Two AA cells lie in the belly of a toy for children from three. This is the cover of their compartment. z is height over the floor, y runs ahead from the rear hip, x is from the middle.

- Opening: y = -9 to 49.4, 37.4 mm wide, in a gently curved belly 1.5 mm thick whose underside lies at z = 19 to 21 along the middle and a little higher at the sides.
- At its front edge there is room inside over the belly wall, 10.6 mm wide, from z = 20.6 to 23.
- The cell tray above ends in a boss at x = 0, y = -0.5, z = 31, with a 2.2 mm pilot 7.9 mm deep.
- Cells: 14.3 mm thick, axes at x = ±10.2, z = 31.4. The cover keeps them up.
- Only an adult with a screwdriver may open it, and no small part may come loose.
- It stays shut under a pull of 70 N.
- 100,000 a year, flush with the belly.

A tongue in front and one screw behind hold the door, so an adult undoes a single fastener. It is moulded in ABS, follows the belly's curve and leaves 0.2 mm all round.

The screw has to stay with the door. It passes a 2.3 mm hole that its 2.6 mm thread must be turned through once; after that, a 1.9 mm waist under the head lets it slide but not fall out. Above the hole a sleeve rises to the tray's boss. It is 6.5 mm deep, so all 6 mm of thread can back out of the tray before the door is lifted. The head lies sunk in a 5.3 mm well.

A 70 N pull at the front edge falls almost wholly on the tongue. It is 10 mm wide and 1.3 mm thick, and 70 N at 1.3 mm from its root bends it to about 32 MPa. That is near what ABS bears, so it must be tested.

Two ribs end 0.1 mm under the cells and keep them at the height of their contacts.

The part in FreeCAD (millimetres):

```python
"""Battery door."""

import math
import FreeCAD as App
import Part
from FreeCAD import Vector

DRAFT = 0.7  # degrees on ribs, bosses and cores
RIB = 1.1
WAIST_L = 8
CAPTIVE_HOLE = 2.3
CLEAR_D = 2.9
BOSS_D = 5.4
WELL_D = 5.3
WELL_WALL = 1.15
WELL_FLOOR = 1.5
BODY_WALL = 1.5
BODY_OUTLINE = [(-41.5, 56), (-39, 42), (-32, 31.5), (-22, 25), (-8, 21), (15, 19.2), (40, 19), (62, 19.3), (76, 20.8), (86.5, 27), (92.5, 39), (93.5, 54),
                (88.5, 68.5), (74, 80), (51, 85.5), (25, 87.3), (0, 86.2), (-14, 84), (-28, 78.5), (-37.5, 69)]
BODY = dict(outline=BODY_OUTLINE, centre=(20, 54), depth=42.8, full=(2.45, 2.2))
CELL_D = 14.3
CELL_X = 10.2
CELL_Z = 31.4
TRAY_Y = 20.2
TRAY_L = 57.2
TRAY_WALL = 1.2
HATCH_L = TRAY_L + TRAY_WALL
HATCH_W = 37.4
DOOR_GAP = 0.2
DOOR_SCREW_Y = -0.5
DOOR_SEAT_Z = 23
DOOR_BOSS_Z = DOOR_SEAT_Z + WAIST_L  # the door's sleeve is deep enough to take all of the screw's thread
TONGUE_W, TONGUE_L, TONGUE_Z, TONGUE_T = 10, 2.4, 20.8, 1.3
SIDE = App.Placement(Vector(0, 0, 0), App.Rotation(Vector(1, 1, 1), 120))  # X to Y, Y to Z, Z to X


def rim(outline, grow=0, count=56):
    """Evenly spaced points on the smooth curve through an outline, moved outward by grow."""
    curve = Part.BSplineCurve()
    curve.interpolate(Points=[Vector(x, y, 0) for x, y in outline], PeriodicFlag=True)
    edge = curve.toShape()
    params = [edge.getParameterByLength(edge.Length * k / count) for k in range(count)]
    return [edge.valueAt(t) + edge.tangentAt(t).cross(Vector(0, 0, grow)) for t in params]


def ring(points):
    curve = Part.BSplineCurve()
    curve.interpolate(Points=points, PeriodicFlag=True, Parameters=[float(k) for k in range(len(points) + 1)])
    return Part.Wire([curve.toShape()])


def dome(outline, centre, depth, full, grow=0, under=0, lean=0, tilt=0):
    """A cushion lofted over an outline, depth high over its centre. full: 2 is round, 4 nearly square, along X and along Y.
    lean gives draft, tilt thins it toward +Y. It runs a little past Z = 0, or closes again at the depth under."""
    points, sections = rim(outline, grow), []
    for k in range(-11 if under else -2, 12):
        angle = math.radians(87 * k / 11)
        rise = math.sin(angle) / (math.cos(angle) ** full[1] + abs(math.sin(angle)) ** full[1]) ** (1 / full[1])
        fx, fy = ((1 - abs(rise) ** n) ** (1 / n) * (1 - lean * rise) for n in full)
        flat = [(centre[0] + (p.x - centre[0]) * fx, centre[1] + (p.y - centre[1]) * fy) for p in points]
        height = rise * (grow + (under if under and rise < 0 else depth))
        sections.append(ring([Vector(x, y, height * (1 - tilt * (y - centre[1]))) for x, y in flat]))
    return Part.makeLoft(sections, True, False, False, 8)


def slope(run, draft=DRAFT):
    return abs(run) * math.tan(math.radians(draft))


def post(x, y, d, tip, root, draft=DRAFT):
    """A round boss or core along Z, d across at its tip and drafted toward its root."""
    return Part.makeCone(d / 2, d / 2 + slope(root - tip, draft), abs(root - tip), Vector(x, y, tip), Vector(0, 0, root - tip))


def rib(x0, x1, y0, y1, tip, root):
    """A rib or core along Z, of these sizes at its tip and drafted toward its root."""
    ends = [(tip, 0), (root, slope(root - tip))]
    (x0, x1), (y0, y1) = sorted((x0, x1)), sorted((y0, y1))
    wires = []
    for z, g in ends:
        corners = [Vector(x0 - g, y0 - g, z), Vector(x1 + g, y0 - g, z), Vector(x1 + g, y1 + g, z), Vector(x0 - g, y1 + g, z)]
        wires.append(Part.makePolygon(corners + corners[:1]))
    return Part.makeLoft(wires, True, True)


def body_skin(grow=0, whole=False):
    return dome(**BODY, grow=grow, under=BODY["depth"] * whole)


front = TRAY_Y + HATCH_L / 2 - DOOR_GAP
width, length = HATCH_W - 2 * DOOR_GAP, HATCH_L - 2 * DOOR_GAP
door = Part.makeBox(width, length, 15, Vector(-width / 2, TRAY_Y - length / 2, 15))
door = door.makeFillet(0.5, [e for e in door.Edges if e.BoundBox.ZLength > 14])
door = door.cut(body_skin(-BODY_WALL, True).transformed(SIDE.toMatrix()))
door = door.fuse(post(0, DOOR_SCREW_Y, WELL_D + 2 * WELL_WALL, DOOR_SEAT_Z + WELL_FLOOR, 18))
door = door.fuse(post(0, DOOR_SCREW_Y, BOSS_D, DOOR_BOSS_Z, DOOR_SEAT_Z + WELL_FLOOR))
for s in (1, -1):  # ribs under the cells
    door = door.fuse(rib(s * CELL_X - RIB / 2, s * CELL_X + RIB / 2, TRAY_Y - 20, TRAY_Y + 22, CELL_Z - CELL_D / 2 - 0.1, 18))
door = door.common(body_skin(0, True).transformed(SIDE.toMatrix()))

# tongue
profile = [(front - 2.5, TONGUE_Z - 1), (front, TONGUE_Z - 1), (front, TONGUE_Z), (front + TONGUE_L, TONGUE_Z), (front + TONGUE_L, TONGUE_Z + TONGUE_T - 0.4),
           (front + TONGUE_L - 0.6, TONGUE_Z + TONGUE_T), (front - 2.5, TONGUE_Z + TONGUE_T)]
points = [Vector(-TONGUE_W / 2, y, z) for y, z in profile]
tongue = Part.Face(Part.makePolygon(points + points[:1])).extrude(Vector(TONGUE_W, 0, 0))
door = door.fuse(tongue).removeSplitter()

door = door.cut(post(0, DOOR_SCREW_Y, WELL_D, DOOR_SEAT_Z, 15))
door = door.cut(post(0, DOOR_SCREW_Y, CLEAR_D, DOOR_SEAT_Z + WELL_FLOOR, DOOR_BOSS_Z))  # the thread backs into this, out of the tray
# the screw threads through once, and stays in the door by its waist
door = door.cut(Part.makeCylinder(CAPTIVE_HOLE / 2, 2 * WELL_FLOOR, Vector(0, DOOR_SCREW_Y, DOOR_SEAT_Z - WELL_FLOOR)))

result = door
Part.show(result)
```
